A satellite antenna stands beside the robot's tower on a short mast. The stay carries that mast on the left. Datum: robot's middle at ground level; x to the rear, y negative to the left, z up, in mm.

- Mast: 20 mm across, upright, its foot at (230, -243, 715), held by one M8 from below. With antenna, screw and cable it weighs 0.33 kg, and the antenna sits about 100 mm above the foot.
- Tower wall: 1.5 mm steel at y -190 where z is 512, leaning 1.9° inward, with M4 nuts at x 236 and 258.
- A strut, 30 mm wide, props the mast's foot from below and shares its M8 screw. It is screwed to the wall by an M4 at x 230, z 652, which must be reached from outside with the stay in place.
- Jolts of 5 g; rain.
- 40 a year.

Jolts put 0.33 x 9.81 x 5 = 16 N on the antenna. Fore and aft that is 4.9 N m at the two wall screws, or about 220 N each over their 22 mm spacing, which M4 bears easily even without the strut. Sideways the strut makes a triangle with the stay.

One blank of 1.9 mm DC01 with four bends does the job. A 46 x 38 mm pad lies on the leaning wall, a web runs up and outward from it, and a level shelf of 62 x 46 mm takes the mast, whose screw passes a 9 mm hole. Two narrow cheeks along the web's edges stiffen it toward the shelf.

The web would hide the strut's screw, so a 14 mm hole lies exactly on that screw's line for the key. A second hole, 24 mm, sits lower in the web. The stay is powder coated against rain.

The model, in build123d:

```python
"""Left antenna stay."""

import math
from build123d import *

THIN = 1.52
SHEET = 1.9
CLEAR = {2: 2.4, 2.5: 2.9, 3: 3.4, 4: 4.5, 5: 5.5, 6: 6.6, 8: 9, 10: 11}  # clearance holes
BODY_Z = 455
SPACER = (11, 4.3, 2)
LID_SEAT = BODY_Z + SPACER[2]
LID_Z = LID_SEAT + SHEET
TOWER_FOOT, TOWER_NECK, TOWER_Z = (201, 299, 192), (152, 250, 181), 788  # front x, rear x, half width
TOWER_CHAMFER = (22, 18)
MAST_X = 230
MAST_Y = 243
MAST_Z = 715
STAY_X, STAY_Z, STAY_SHELF = (224, 270), (497, 535), (62, 46)
STAY_SCREWS = [(236, 512), (258, 512)]
STRUT_SCREW = (MAST_X, 652)


def holes(places, d, depth):
    """Holes that go depth deep from each place, along its -z."""
    with Locations(*places):
        Cylinder(d / 2, depth, align=(Align.CENTER, Align.CENTER, Align.MAX), mode=Mode.SUBTRACT)


def pierce(places, d, t=10):
    """Holes through a sheet that lies within t of each place."""
    holes([place * Pos(Z=t) for place in places], d, 2 * t)


def folded(t, inside, *facets, relief=0, short=0):
    """Sheet metal from the outlines of its outer faces. The metal lies on the side of the first facet where inside is. Each further facet is bent
    from the first one that shares an edge with it, at an inner radius of t; other shared edges are open seams.
    relief: how far each bend stops before its corners; short: how far the free edges are set back."""
    facets, bends = [[Vector(p) for p in facet] for facet in facets], []
    edges = lambda facet: list(zip(facet, facet[1:] + facet[:1]))
    normal = lambda facet: sum((a.cross(b) for a, b in edges(facet)), Vector()).normalized()
    if normal(facets[0]).dot(Vector(inside) - facets[0][0]) > 0:
        facets[0].reverse()
    for k in range(1, len(facets)):
        parent, a, b = next((i, a, b) for i in range(k) for a, b in edges(facets[i]) if {(a, b), (b, a)} & set(edges(facets[k])))
        if (a, b) in edges(facets[k]):
            facets[k].reverse()
        bends.append((parent, k, a, b))
    normals, flats, solids = [normal(facet) for facet in facets], [], []
    for k, facet in enumerate(facets):
        lines = []
        for a, b in edges(facet):
            way, back = (b - a).normalized(), short
            for other in (i for i in range(len(facets)) if (b, a) in edges(facets[i])):
                half = math.tan(math.radians(normals[k].get_angle(normals[other])) / 2)
                convex = normals[k].cross(normals[other]).dot(way) > 0
                back = (1 + convex) * t * half if any({k, other} == {i, j} for i, j, _, _ in bends) else convex * t * half + 0.2
            lines.append((a + normals[k].cross(way) * back, way))
        flats.append([p + u * ((q - p).cross(v).dot(normals[k]) / u.cross(v).dot(normals[k])) for (p, u), (q, v) in zip(lines[-1:] + lines, lines)])
        solids.append(Solid.extrude(Face(Wire.make_polygon(flats[k])), normals[k] * -t))
    for i, k, a, b in bends:
        way, n, m = (b - a).normalized(), edges(facets[i]).index((a, b)), edges(facets[k]).index((b, a))
        (p, q), (r, s) = edges(flats[i])[n], edges(flats[k])[m]
        start, end = p + way * (max(0, (s - p).dot(way)) + relief), q + way * (min(0, (r - q).dot(way)) - relief)
        convex = normals[i].cross(normals[k]).dot(way) > 0
        strip = Face(Wire.make_polygon([start, end, end - normals[i] * t, start - normals[i] * t]))
        solids.append(Solid.revolve(strip, normals[i].get_angle(normals[k]), Axis(start + normals[i] * (-2 * t if convex else t), way if convex else -way)))
    add(solids[0].fuse(*solids[1:], tol=1e-4))


def tower_corners(level, z):
    """The front corner, the side's end and the chamfer's end at one height, on the right."""
    front, rear, y = level
    return [(front, y, z), (rear, y, z), (rear + TOWER_CHAMFER[0], y - TOWER_CHAMFER[1], z)]


FOOT_CORNERS = tower_corners(TOWER_FOOT, LID_Z + THIN)
NECK_CORNERS = tower_corners(TOWER_NECK, TOWER_Z)
IN_TOWER = (220, 0, TOWER_Z - 20)


def tower_side(side, x, z, out=0):
    """A place on the tower's side wall, looking outward."""
    (_, y0, z0), (_, y1, z1) = FOOT_CORNERS[0], NECK_CORNERS[0]
    return Plane((x, side * (y0 + (y1 - y0) * (z - z0) / (z1 - z0)), z), (-side, 0, 0), (0, side * (z1 - z0), y0 - y1)).location * Pos(Z=out)


side = -1

low, knee = [[tuple(tower_side(side, x, z, SHEET).position) for x in STAY_X] for z in STAY_Z]
outer, inner = [[(MAST_X + s * STAY_SHELF[0] / 2, side * (MAST_Y + k * STAY_SHELF[1] / 2), MAST_Z) for s in (-1, 1)] for k in (1, -1)]
cheeks = [[a, b, (c[0], c[1] + 8 * side, MAST_Z - 34)] for a, b, c in zip(knee, outer, inner)]
web = Plane(knee[0], (1, 0, 0), (Vector(outer[0]) - Vector(knee[0])).cross(Vector(1, 0, 0)))
middle = [(Vector(a) + Vector(b)) / 2 for a, b in (knee, outer)]
with BuildPart() as stay:
    folded(SHEET, IN_TOWER, [*knee, *outer[::-1]], [*low, *knee[::-1]], [*outer, *inner[::-1]], *cheeks)
    pierce([tower_side(side, x, z) for x, z in STAY_SCREWS], CLEAR[4], 4)
    pierce([Pos(MAST_X, side * MAST_Y, MAST_Z)], CLEAR[8], 4)
    key_way = web.intersect(Axis(Plane(tower_side(side, *STRUT_SCREW)).origin, Plane(tower_side(side, *STRUT_SCREW)).z_dir))  # to the strut's screw
    for centre, d in ((middle[0] + (middle[1] - middle[0]) * 0.3, 24), (key_way, 14)):
        pierce([Plane(centre, (1, 0, 0), web.z_dir).location], d, 4)

result = stay.part
```
